Two of these links make a robot's thumb bend at its root when its tip is driven. Each joins a pin on the root's bracket to a pin on the tip, 67.75 mm apart.

Both pins are 1.98 mm across, with a 1.48 mm tenon at one end. Each link is fixed to the tenon of one pin and turns freely on the thick part of the other. It runs in a gap 1.3 mm wide between the bracket and the thumb's cheek.

When the drive pulls its hardest on a blocked thumb, each link is pushed together with up to 95 N. The air is dry, the joints are greased, and part of the link can be seen. We need 2,000 a year.

A push of 95 N on a long, thin link means buckling, sideways, where the gap allows little thickness. I take 1 mm, which leaves 0.15 mm on each side. With a shank 3 mm wide the stiffness is 3 × 1³ / 12 = 0.25 mm⁴, and a stainless bar 67.75 mm long, hinged at both ends, buckles at about 104 N. That is barely above the load, but the riveted eye is clamped, which about doubles it.

The ends widen to eyes of 4.8 mm, which leave about 1.4 mm round the larger hole. Hollow curves lead from shank to eye.

One hole is 1.5 mm and is riveted on a tenon; the other is reamed to 2.03 mm and turns on a shank. The same bar turned end for end serves the other side.

The outline is flat, so it is laser cut from 304 sheet and needs no tool of its own. The steel stays bright without a coating.

The part in CadQuery (millimetres):

```python
"""Thumb bar."""

import math
import cadquery as cq

PIN = 2
RUN = 0.03
TENON_HOLE = 1.5
LEAD_IN = 0.3  # at the mouth of a fit
BAR_T = 1
THUMB_ANCHOR = (10, 1)
THUMB_LUG = (-5.3, 67)
THUMB_BAR_W = 3
THUMB_BAR_END = 2.4


def bar_outline(centres, width, end):
    """Two eyes on a straight shank, along v."""
    r = 3
    s = width / 2
    u = s + r
    v = math.sqrt((end + r) ** 2 - u * u) + 0.05
    # A short straight joins each eye to its hollows, tangent to both
    turn = math.atan2(v, u) - math.acos((end + r) / math.hypot(u, v))
    eye_u, eye_v = end * math.cos(turn), end * math.sin(turn)
    neck_u, neck_v = u - r * math.cos(turn), v - r * math.sin(turn)
    return (
        cq.Workplane("YZ")
        .moveTo(eye_u, eye_v)
        .lineTo(neck_u, neck_v)
        .tangentArcPoint((s, v), relative=False)
        .lineTo(s, centres - v)
        .tangentArcPoint((neck_u, centres - neck_v), relative=False)
        .lineTo(eye_u, centres - eye_v)
        .threePointArc((0, centres + end), (-eye_u, centres - eye_v))
        .lineTo(-neck_u, centres - neck_v)
        .tangentArcPoint((-s, centres - v), relative=False)
        .lineTo(-s, v)
        .tangentArcPoint((-neck_u, neck_v), relative=False)
        .lineTo(-eye_u, eye_v)
        .threePointArc((0, -end), (eye_u, eye_v))
        .close()
    )


centres = math.dist(THUMB_ANCHOR, THUMB_LUG)
width = THUMB_BAR_W
end = THUMB_BAR_END

bar = bar_outline(centres, width, end).extrude(BAR_T / 2, both=True)

# One eye is riveted to its pin's tenon; the other lies free on the second pin's shank.
bar = (
    bar.faces(">X").workplane(origin=(0, 0, 0))
    .pushPoints([(0, 0)])
    .hole(TENON_HOLE)
)
bar = (
    bar.faces(">X").workplane(origin=(0, 0, 0))
    .pushPoints([(0, centres)])
    .cskHole(PIN + RUN, PIN + RUN + LEAD_IN, 90)
)

result = bar
```
